A 24 V brake coil lies in a ring-shaped groove in a steel magnet body and is potted there with epoxy. Before the resin sets, nothing keeps the enamelled wire off the groove's floor. Please design the piece that does.

The groove is 94 inside, 119 outside and 16.5 deep. The coil is 96 inside, 117 outside and 14.5 long, and must end at least 1 mm below the groove's mouth. The piece goes in first, by hand, and must lie flat. The coil gives off 34 W, so it runs warm. We need 4,000 a year.

A flat ring is enough: the resin insulates the sides, and only the floor needs a layer of its own. It is cut from polyester film on a steel-rule die, a cheap tool for a cheap piece. PET insulates 24 V many times over and stands the coil's warmth.

The ring is 94.4 inside and 118.6 outside. That is 0.2 clear of each wall, so it drops in without buckling, and it reaches 0.8 past the coil on both sides, so no wire can touch the floor at the edge.

At 0.5 thick it is stiff enough to lie flat. With the 14.5 mm coil on it, 1.5 mm remains to the groove's mouth for the covering resin.

CAD program (CadQuery, mm):

```python
"""Coil washer. Insulates the coil from the groove's floor."""

import cadquery as cq

COIL_GROOVE_D = (94, 119)
COIL_WASHER_T = 0.5

COIL_WASHER_D = COIL_GROOVE_D[0] + 0.4, COIL_GROOVE_D[1] - 0.4
d = COIL_WASHER_D[1]
hole = COIL_WASHER_D[0]
t = COIL_WASHER_T

result = cq.Workplane("XY").circle(d / 2).circle(hole / 2).extrude(t)
```
